Inside an arm joint, this part holds a frameless motor and the rear bearing of its shaft; there are three to an arm, 900 a year. Measured back from its front face, where a bearing plate enters with a 59.96 mm pilot 2 mm long, the joint's 82 mm housing has a ledge at 4 mm with a 66 mm opening, the 59.96 mm stator lies from 5 to 24.5 mm with windings 2.5 mm longer at each end, a floating 17 x 26 x 5 bearing lies from 27.5 to 32.5 mm with a 0.8 mm wave washer behind it, and the brake bears at 34.5 mm. Eight M3 screws and a 3 mm dowel on a 74 mm circle clamp it to the ledge; four M2.5 standoffs stand on a 22 mm radius at the rear, and a 4.1 mm bundle of leads leaves beside them, on a 20.5 mm radius. Seen from the front and counted anticlockwise from the dowel, the screws start at 22.5°, the standoffs at 45°, and the leads leave at 90°. Peak motor torque is 1.2 N·m, and the air gap only 0.5 mm.

With half a millimetre between rotor and stator, the stator's bore and the bearing's seat must share one axis. Both open toward the front, so a lathe cuts them in one chucking. The case is turned from 6061 bar, which also leads the motor's heat to the housing.

It is a cup 65 mm across with a 2.5 mm wall, which passes the 66 mm opening. A flange 81.8 x 4 mm rests on the ledge. It has 0.2 mm of play in the housing, so the bearing plate's pilot centres the case and the rim does not fight it.

The stator is bonded into the 60 mm bore against a 1 mm step. At 1.2 N·m the bond carries 40 N on 3,700 mm², which is next to nothing. The 7 mm floor holds the 26.01 mm bearing seat, loose enough for the washer to push the bearing, and the four M2.5 threads. A 5 mm hole lets the leads out.

The model, in CadQuery:

```python
"""Large motor case. Its front face is at z = 14.5 and looks toward +Z; the brake's face is at z = -20."""

import cadquery as cq

CLEAR = {2.5: 2.9, 3: 3.4, 4: 4.5, 5: 5.5, 6: 6.6, 8: 9}
LEAD = 0.5
FREE_FIT = 0.2
WALL = 4
GEAR_SCREW = 3
DOWEL = 3
RACE = 9
FLANGE_NECK = 5.5
PLATE = 4
PLATE_PILOT = 2.5
CASE_FLANGE, CASE_WALL, CASE_FLOOR = 4, 2.5, 7
BEARING_D = 26
BEARING_LIP = 2
FLOATING_SEAT, PRELOAD = BEARING_D + 0.01, (22, 25.7, 0.8)  # H6 for the rear bearing, and its wave washer as fitted: bore, outside, height
STATOR_SHOULDER = 10
STANDOFF_R = 22
STANDOFFS = 4
BOARD_SCREW = 2.5
LEAD_R, LEAD_HOLE = 20.5, 5  # way of the motor leads

# A joint module. Z is its axis, toward the output; X is its branch; the origin is where the two cross.
r = 45  # outside radius
front = 60  # to the next link's face
back = 55  # to the cap's face
screws = 8  # in each ring
cup = 24  # length of the flexspline
stator = 60

bore = 2 * (r - WALL)
gear_circle = bore - 8
output = front - FLANGE_NECK
cam = output - RACE - cup
gear = cam - PLATE_PILOT - 0.5
ledge = gear - PLATE - CASE_FLANGE
rear = 35 - back
rear_bearing = rear + BEARING_LIP

# The half section (r, z)
rim, seat, top, floor = (bore - FREE_FIT) / 2, stator / 2, ledge + CASE_FLANGE, rear + CASE_FLOOR
outside = [
    (seat + CASE_WALL - LEAD, rear),
    (seat + CASE_WALL, rear + LEAD),
    (seat + CASE_WALL, ledge),
    (rim - LEAD, ledge),
    (rim, ledge + LEAD),
    (rim, top),
]
inside = [
    (BEARING_D / 2 - 1, rear),
    (BEARING_D / 2 - 1, rear_bearing - PRELOAD[2]),
    (FLOATING_SEAT / 2, rear_bearing - PRELOAD[2]),
    (FLOATING_SEAT / 2, floor - LEAD),
    (BEARING_D / 2 + LEAD, floor),
    (seat - 1, floor),
    (seat - 1, rear + STATOR_SHOULDER),
    (seat, rear + STATOR_SHOULDER),
    (seat, top - LEAD),
    (seat + LEAD, top),
]
case = (
    cq.Workplane("XZ")
    .polyline(outside + inside[::-1])
    .close()
    .revolve(360, (0, 0, 0), (0, 1, 0))
)

# The screws and the dowel that run through reducer, bearing plate and motor case
flange = cq.Workplane("XY", origin=(0, 0, ledge))
gear_screws = (
    flange.polarArray(gear_circle / 2, 180 / screws, 360, screws)
    .circle(CLEAR[GEAR_SCREW] / 2)
    .extrude(CASE_FLANGE)
)
dowel = flange.center(-gear_circle / 2, 0).circle((DOWEL + 0.1) / 2).extrude(CASE_FLANGE)
case = case.cut(gear_screws).cut(dowel)

# Standoff screws and motor leads, through the floor
brake_face = cq.Workplane("XY", origin=(0, 0, rear))
standoffs = (
    brake_face.polarArray(STANDOFF_R, 45, 360, STANDOFFS)
    .circle(BOARD_SCREW / 2)
    .extrude(CASE_FLOOR)
)
leads = brake_face.center(0, -LEAD_R).circle(LEAD_HOLE / 2).extrude(CASE_FLOOR)
case = case.cut(standoffs).cut(leads)

result = case
```
